Wanted: the compound gear before the last stage in a robot vacuum's wheel drive. It turns on a fixed, hardened 3 mm pin. Heights count from the boss it rests on, and the ceiling is at 12.6.

It drives a nylon gear 16.1 mm away, from 0.2 to 7.1: 28 teeth, module 0.8, shifted +0.3, at 28:11. It is driven by a nylon pinion 16.2 mm away, from 5 to 12: 11 teeth, module 0.7, shifted +0.4, at 34:11. All teeth have 20 degrees.

Mind the neighbours. From 1.8 to 5 another gear leaves you a radius of 5.9. The wheel's axle stands 16.1 mm away, 5 mm thick above the nylon gear, with a 6 mm bush round it from 10.8 up.

The speed is about 270 rpm in grease. A jammed wheel puts 0.5 N m through the part. Volume: 400,000 a year.

Both mating gears are nylon, so this one is acetal, moulded in one piece with both sets of teeth. Nothing has to be joined to carry the 0.5 N m.

The small teeth are below: 11 of module 0.8, 7.9 mm long, so they cover the whole face of the gear they drive. Eleven teeth at 20 degrees would have thin, undercut roots, so they are shifted out by 0.4. Their tips reach 5.44 mm, inside the 5.9 allowed. A jam puts about 117 N on them, with an estimated 46 MPa at the root.

The 34-tooth wheel sits from 7.9 to 12, over the driven gear with 0.8 mm between. Its tips pass the axle's neck by 0.85 mm and the bush by 0.35. Grooves leave a 1.6 mm web and rim.

The bore is parallel, 0.1 mm over the pin and 12.3 mm long, so the gear stands straight. That length leaves 0.3 mm of end float.

The part in build123d (millimetres):

```python
"""Gear C."""

from math import atan, cos, degrees, hypot, pi, radians, sin, sqrt, tan
from typing import NamedTuple
from build123d import *

def polar(radius, angle, start=(0, 0)):
    return start[0] + radius * cos(radians(angle)), start[1] + radius * sin(radians(angle))


def lean(height, angle=1):
    """How far a drafted wall moves over its height."""
    return height * tan(radians(angle))


DRAFT = 1
LEAD_IN = 0.3
CORNER = 0.5  # inside corners of mouldings


class Teeth(NamedTuple):
    count: int
    module: float
    shift: float
    topping: float = 0  # taken off the tip, in modules

    @property
    def pitch_r(self):
        return self.count * self.module / 2

    @property
    def tip_r(self):
        return self.pitch_r + self.module * (1 + self.shift - self.topping)

    @property
    def root_r(self):
        return self.pitch_r - self.module * (1.25 - self.shift)


PRESSURE_ANGLE = 20
THINNING, ROOT_ROUND = 0.1, 0.3  # in modules: off each tooth for backlash, and the radius at its root
C_WHEEL = Teeth(34, 0.7, 0.3, 0.08)
C_PINION = Teeth(11, 0.8, 0.4, 0.1)
CENTRES, BEARINGS = [16.1, 16.2, 14.5, 11.4], [26, -24.5, 11, -26]  # from each shaft to the next, starting at the axle
SHAFTS = [(0, 0)]
for distance, bearing in zip(CENTRES, BEARINGS):
    SHAFTS.append(polar(distance, bearing, SHAFTS[-1]))
AXLE, GEAR_C, GEAR_B, GEAR_A, MOTOR = SHAFTS
C_LEVELS = (0, 7.9, 12, 12.3)  # pinion from, wheel from, wheel to, hub to
GEAR_WEB, GEAR_RIM, GEAR_HUB_WALL = 1.6, 1.6, 1.4
GEAR_PLAY = 0.1
BIG_PIN_D = 3


def post(at, diameter, start, end, draft=DRAFT, plane=Plane.XY):
    """A round boss or core pin of that diameter at height start; it narrows by the draft toward end."""
    height = abs(end - start)
    foot = Plane(plane.from_local_coords((*at, start)), z_dir=plane.z_dir * (1 if end > start else -1))
    if not draft:
        return Solid.make_cylinder(diameter / 2, height, foot)
    return Solid.make_cone(diameter / 2, diameter / 2 - lean(height, draft), height, foot)


def mouth(at, diameter, z, way, plane=Plane.XY):
    """The lead-in of a hole that starts at height z and runs that way."""
    return post(at, diameter + 2 * LEAD_IN, z, z + way * 1.5 * LEAD_IN, 45, plane)


def rounded(solid, z, radius=CORNER):
    """The solid with the edges of its face at height z rounded."""
    return solid.fillet(radius, solid.edges().filter_by(Plane.XY).filter_by_position(Axis.Z, z - 0.01, z + 0.01))


def ring(inner, outer, start, end):
    """A groove or wall between two radii, from height start, with draft on both sides."""
    slope = lean(abs(end - start))
    with BuildPart() as groove:
        with BuildSketch(Plane.XZ):
            Polygon((inner, start), (outer, start), (outer - slope, end), (inner + slope, end), align=None)
        revolve(axis=Axis.Z)
    return groove.solid()


def toothed(teeth):
    """Involute teeth; the first points along +x."""
    pressure = radians(PRESSURE_ANGLE)
    base_r = teeth.pitch_r * cos(pressure)
    half = (pi / 2 + 2 * teeth.shift * tan(pressure) - THINNING) / teeth.count + tan(pressure) - pressure
    blend = ROOT_ROUND * teeth.module
    first, last = (sqrt(max(r / base_r, 1) ** 2 - 1) for r in (teeth.root_r + blend, teeth.tip_r))
    rolls = [first + (last - first) * k / 5 for k in range(6)]
    flank = [(base_r * hypot(1, roll), degrees(half - roll + atan(roll))) for roll in rolls]
    foot, step = flank[0][1], 360 / teeth.count
    toe = foot + degrees(blend / teeth.root_r)
    with BuildLine() as tooth:
        for side in (-1, 1):
            Spline(*[polar(r, side * a) for r, a in flank])
            if base_r > teeth.root_r + blend:
                Line(polar(teeth.root_r + blend, side * foot), polar(base_r, side * foot))
            RadiusArc(polar(teeth.root_r + blend, side * foot), polar(teeth.root_r, side * toe), side * 1.1 * blend)
        CenterArc((0, 0), teeth.tip_r, -flank[-1][1], 2 * flank[-1][1])
        CenterArc((0, 0), teeth.root_r, toe, step - 2 * toe)
    return Face(Wire([edge.rotate(Axis.Z, k * step) for k in range(teeth.count) for edge in tooth.edges()]))


def gear(teeth, start, end):
    """A rim of teeth between two heights."""
    return Solid.extrude(Plane.XY.offset(start) * toothed(teeth), (0, 0, end - start))


def coring(teeth, start, end, under, over, web=GEAR_WEB, rim=GEAR_RIM):
    """The two grooves that leave a wheel a web in its middle; under and over are their inner radii."""
    depth = (end - start - web) / 2
    return [rounded(ring(inner, teeth.root_r - rim, face, floor), floor) for inner, face, floor in ((under, start, start + depth), (over, end, end - depth))]


def running_bore(at, diameter, start, end):
    """A parallel bore from a core pin without draft, with a lead-in at each end."""
    return [post(at, diameter, start, end, 0), mouth(at, diameter, start, 1), mouth(at, diameter, end, -1)]


pinion = C_PINION
wheel = C_WHEEL
levels = C_LEVELS
pin = BIG_PIN_D

start, step, end, top = levels
hub_r = (pin + GEAR_PLAY) / 2 + GEAR_HUB_WALL
with BuildPart() as compound:
    add([gear(pinion, start, step), gear(wheel, step, end)])
    add(coring(wheel, step, end, pinion.tip_r + 0.2, hub_r + 0.3), mode=Mode.SUBTRACT)
    add(post(AXLE, 2 * hub_r, end, top))
    add(running_bore(AXLE, pin + GEAR_PLAY, 0, top), mode=Mode.SUBTRACT)

result = compound.part
```
